- Job: carries the antenna mast of an inspection robot in front of its hull and leads the aerial cable round the corner into the hull. The room inside must contain a gas explosion, tested at 15 bar.
- Datum: axis of the horizontal stub tube from the hull, 30 mm outside, 22 bore. The stub is welded on and ends 16 mm from the mast's axis.
- Mast: vertical spigot, M36 x 1.5, 23 long, its shoulder 49 above the datum. Below the shoulder come an O-ring groove (0 to 4), a groove for an M3 lock screw (centre 7.25) and thread (9 to 23).
- Cable: 6 mm, turning from vertical to horizontal.
- Load: 50 N sideways at the antenna's tip, 668 above the shoulder.
- Room: 32 mm round the mast's axis.
- Outdoors, rain. 60 a year.

The socket has to join a vertical thread to a horizontal tube and stay tight at 15 bar. I turn it from S235 bar, which welds readily to the stub, and paint it afterwards.

An outside of 48 leaves 6 mm round the M36 thread. Pressure gives 1.5 × 18 / 6 = 4.5 MPa there, and the push at the tip, 33 N m, about as much again. The top 9 mm are a plain bore of 36.1, so the spigot's crests pass and the O-ring seals on a smooth wall. An M3 hole through the wall meets the lock groove 7.25 below the rim. It lies inward of the O-ring, so rain could get past the seal there: the lock screw goes in with thread locker, which closes the hole.

Below the thread the bore narrows to 24, enough for the cable to turn. It ends on a solid floor of 14. A milled seat of 30.2, sunk to 16 mm from the axis, locates the stub for welding, and a 22 hole continues its bore.

The model, in build123d:

```python
"""Antenna socket. z is the mast's axis, and z = 0 the socket's underside, 30 below the stub's axis; the stub comes in from +y.

SOCKET_Z (underside and rim) and STUB_Z are heights above the ground.
"""

import math
from build123d import *

LEAD = 0.5  # lead-in chamfer
WELD_GAP = 0.2  # play of the stub in the seat that it is welded into
RELIEF = 4
LAND = 2
MOUTH_PLAY = 0.1  # a screwed closure's plain mouth is wider than its thread, so that the spigot's crests and lands pass it
SEAL_L = LAND + RELIEF
LOCK_RIB = 1.5
LOCK_W = 3.5
PLAIN_L = SEAL_L + LOCK_RIB + LOCK_W
SOCKET_D, SOCKET_Z, SOCKET_THREAD, SOCKET_BORE, STUB_D, STUB_Z, STUB_BORE, STUB_SEAT = 48, (237, 316), 36, 24, 30, 267, 22, 16
SOCKET_L = 23  # length of the mast's spigot
SOCKET_PLAIN = PLAIN_L - LAND
DOWN = (Align.CENTER, Align.CENTER, Align.MAX)


def outline(*corners):
    """A face through (x, y) corners. A third number rounds that corner, or chamfers it if negative."""
    points, edges, ends = [Vector(c[:2]) for c in corners], [], []
    for k, (p, corner) in enumerate(zip(points, corners)):
        a, b = (points[k - 1] - p).normalized(), (points[(k + 1) % len(points)] - p).normalized()
        size, half = corner[2] if len(corner) > 2 else 0, math.radians(a.get_angle(b)) / 2
        back = size / math.tan(half) if size > 0 else -size
        ends.append((p + a * back, p + (a + b).normalized() * (size / math.sin(half) - size) if size > 0 else None, p + b * back))
    for (start, middle, end), following in zip(ends, ends[1:] + ends[:1]):
        if middle is not None:
            edges.append(Edge.make_three_point_arc(start, middle, end))
        elif start != end:
            edges.append(Edge.make_line(start, end))
        if end != following[0]:
            edges.append(Edge.make_line(end, following[0]))
    face = Face(Wire(edges))
    return face if face.normal_at().Z > 0 else -face


def section(*corners):
    """Half the section of a round piece about z, from (diameter, z) corners."""
    return Plane.XZ * outline(*[(c[0] / 2, *c[1:]) for c in corners])


def bore(d, depth):
    """A hole down from each place."""
    Cylinder(d / 2, depth, align=DOWN, mode=Mode.SUBTRACT)


def facing(point, way, x=None):
    """A place at point whose z runs along way."""
    return Plane(point, z_dir=way, x_dir=x or ((1, 0, 0) if abs(way[0]) < 0.5 else (0, 1, 0))).location


def lock_hole(outside, thread, z):
    """The set screw's M3 hole through a tube's wall, on its -x side."""
    with Locations(facing((-outside / 2, 0, z), (-1, 0, 0))):
        bore(3, (outside - thread) / 2 + 1)


def thread_start(thread, z, inward):
    """Corners where a closure's plain mouth narrows to its thread, which begins at z."""
    return [(thread + MOUTH_PLAY, z - inward * MOUTH_PLAY / 2), (thread, z)]


high = SOCKET_Z[1] - SOCKET_Z[0]
end = high - SOCKET_L - 2
with BuildPart() as socket:
    revolve(section((0, 0), (SOCKET_D, 0, -1.5), (SOCKET_D, high, -LEAD), (SOCKET_THREAD + MOUTH_PLAY, high, -1), *thread_start(SOCKET_THREAD, high - SOCKET_PLAIN, -1),
                    (SOCKET_THREAD, end), (SOCKET_THREAD - 1.6, end), (SOCKET_THREAD - 1.6, end - 6), (SOCKET_BORE, end - 6), (SOCKET_BORE, 14), (0, 14)), Axis.Z)
    lock_hole(SOCKET_D, SOCKET_THREAD, high - SOCKET_PLAIN + LOCK_W / 2)
    with Locations(facing((0, SOCKET_D / 2, STUB_Z - SOCKET_Z[0]), (0, 1, 0))):
        bore(STUB_D + WELD_GAP, SOCKET_D / 2 - STUB_SEAT)
        bore(STUB_BORE, SOCKET_D / 2)

result = socket.part
```
